The deck of a toy-brick robot rests at each front corner on a stack that includes a round column. This part lies between the column and the plate above it.

- Below: a column 7.4 mm across, with one stud 4.86 across and 1.7 high.
- Above: a plate with a socket for one stud, 4.8 across.
- Height between the two: 3.2 mm.
- It stays inside one 8 x 8 mm cell of the stud grid.
- It holds by friction, and pupils must be able to prise it off with a fingernail.
- Worst load: the robot's weight, 9.4 N, straight down through one column.
- 2 a year, used indoors.

At two a year I print it in tough resin, stud up, with the supports on the lower rim, clear of the faces that grip.

The socket is 4.8 across and 2.0 deep. It grips the column's stud by 0.06 mm and leaves 0.3 above it, so the part seats on its rim and not on the stud. That leaves a 1.2 mm roof under the upper stud.

The lower 1.7 mm is a neck, 6.6 across, and above it the plate widens to 7.8. The step leaves a ledge of 0.6 mm all round for a fingernail.

The neck's wall is 0.9 mm, with 16 mm² of section. The full 9.4 N gives 0.6 MPa, so the fit decides the wall and the load doesn't.

CAD program (CadQuery, mm):

```python
"""Round plate."""

import cadquery as cq

PITCH = 8.0
PLATE = 3.2
PLAY = 0.1  # off every outer face
STUD_D, STUD_H = 4.86, 1.7
EASE = 0.3  # the lead-in of a stud
SOCKET, SOCKET_H = 4.8, 2.0  # the room that grips a stud
WIDE = PITCH - 2 * PLAY  # one module


def post(d, height, z=0):
    """A round post or bore, standing on the given z."""
    return cq.Workplane("XY", origin=(0, 0, z)).circle(d / 2).extrude(height)


neck = 6.6
piece = (
    post(neck, STUD_H)
    .union(post(WIDE, PLATE - STUD_H, STUD_H))
    .cut(post(SOCKET, SOCKET_H))
    .union(post(STUD_D, STUD_H, PLATE).faces(">Z").edges().chamfer(EASE))
)

result = piece
```
